This piece closes the end of a chassis section and holds four of its decks in line. Heights are from the underside of the lowest deck, widths from the centre line.

Each deck sends two split tabs outward, 3 mm thick and 3 mm long, each 0.08 mm wider than the nominal sizes here:
- centred at ±9.1 mm: 4.8 mm wide at heights 0 to 3, and 4.2 mm wide at 3 to 6
- centred at ±6.2 mm: 4.2 mm wide at 15.8 to 18.8, and 4.8 mm wide at 18.8 to 21.8

A latch arm, 3 mm thick, passes out on the centre line, between 6.5 and 3.1 mm below zero. A finger lifts its tip, and its top edge then reaches 1.4 mm below zero. The piece goes on last, over the latch, by hand and without glue. It carries only handling forces. Wooden kit, 20,000 a year.

The tabs are 3 mm long, so a 3 mm plate brings them flush. I laser-cut it from birch plywood, which keeps its strength both ways round the openings.

The decks touch in pairs, so four stepped openings serve all eight tabs. Each is 6 mm high, and 4.8 or 4.2 mm wide at the level of each tab. The tabs grip by their 0.08 mm of extra width.

The plate reaches from 6 mm below zero to 23.7 mm above. A slot 3.4 mm wide, open at the foot, lets the latch through with 0.2 mm on each side. It runs up to 2.8 mm above zero, so the lifted latch never touches its end. A triangular window sits between the two rows.

The sides taper toward the top, from 26 to 20 mm. Outside the lower openings this leaves only about 0.9 mm of wood. That is the weak spot, and the plate should be pressed on evenly.

The part in build123d (millimetres):

```python
"""Nose plate, drawn with x across and y up. The underside of the lowest deck, zero in the brief, lies at y = BOTTOM_Z."""

from build123d import *

T = 3
GAP = 0.2  # between faces that pass each other
TAB = 4.2
CUT = Mode.SUBTRACT
SIDES = (1, -1)  # left, right
BOTTOM_Z = 15.5
SPIDER_Z = 31.3
TOP_Z = SPIDER_Z + T
NOSE_HIGH_X = 6.2
NOSE_LOW_X = 9.1
NOSE_TAB = 4.8


class Span(BaseSketchObject):
    """A rectangle between two x and two y, with corners of a radius."""

    def __init__(self, x0, x1, y0, y1, radius=0, mode=Mode.ADD):
        face = Face(Wire.make_polygon([(x0, y0), (x1, y0), (x1, y1), (x0, y1)]))
        super().__init__(face.fillet_2d(radius, face.vertices()) if radius else face, mode=mode)


class Outline(BaseSketchObject):
    """A polygon of (x, y) and (x, y, corner radius); twin "x" or "y" adds its mirror image in that coordinate."""

    def __init__(self, *corners, twin=None, mode=Mode.ADD):
        if twin:
            corners += tuple((-x, y, *r) if twin == "x" else (x, -y, *r) for x, y, *r in reversed(corners))
        face = Face(Wire.make_polygon([corner[:2] for corner in corners]))
        for x, y, *radius in corners:
            if radius:
                face = face.fillet_2d(radius[0], [face.vertices().sort_by_distance((x, y, 0))[0]])
        super().__init__(face, mode=mode)


class Mortise(BaseSketchObject):
    """A hole for a tab, one thickness wide, lying along the angle way."""

    def __init__(self, x=0, y=0, way=0, width=TAB, thick=T):
        super().__init__(Pos(x, y) * Rot(0, 0, way) * Face.make_rect(width, thick), mode=CUT)


foot = 9.5
with BuildPart() as plate:
    with BuildSketch():
        Outline((11, foot, 1), (13.1, 13, 2), (10.1, 39.2, 2.5), twin="x")
        for side in SIDES:  # each opening takes the tabs of two decks
            for x, level, width in ((NOSE_LOW_X, BOTTOM_Z, NOSE_TAB), (NOSE_LOW_X, BOTTOM_Z + T, TAB), (NOSE_HIGH_X, SPIDER_Z, TAB), (NOSE_HIGH_X, TOP_Z, NOSE_TAB)):
                Mortise(side * x, level + T / 2, 0, width)
        Outline((-4.7, 22.2, 1), (4.7, 22.2, 1), (0, 29, 1), mode=CUT)
        Span(-T / 2 - GAP, T / 2 + GAP, foot, 18.3, mode=CUT)
    extrude(amount=T / 2, both=True)

result = plate.part
```
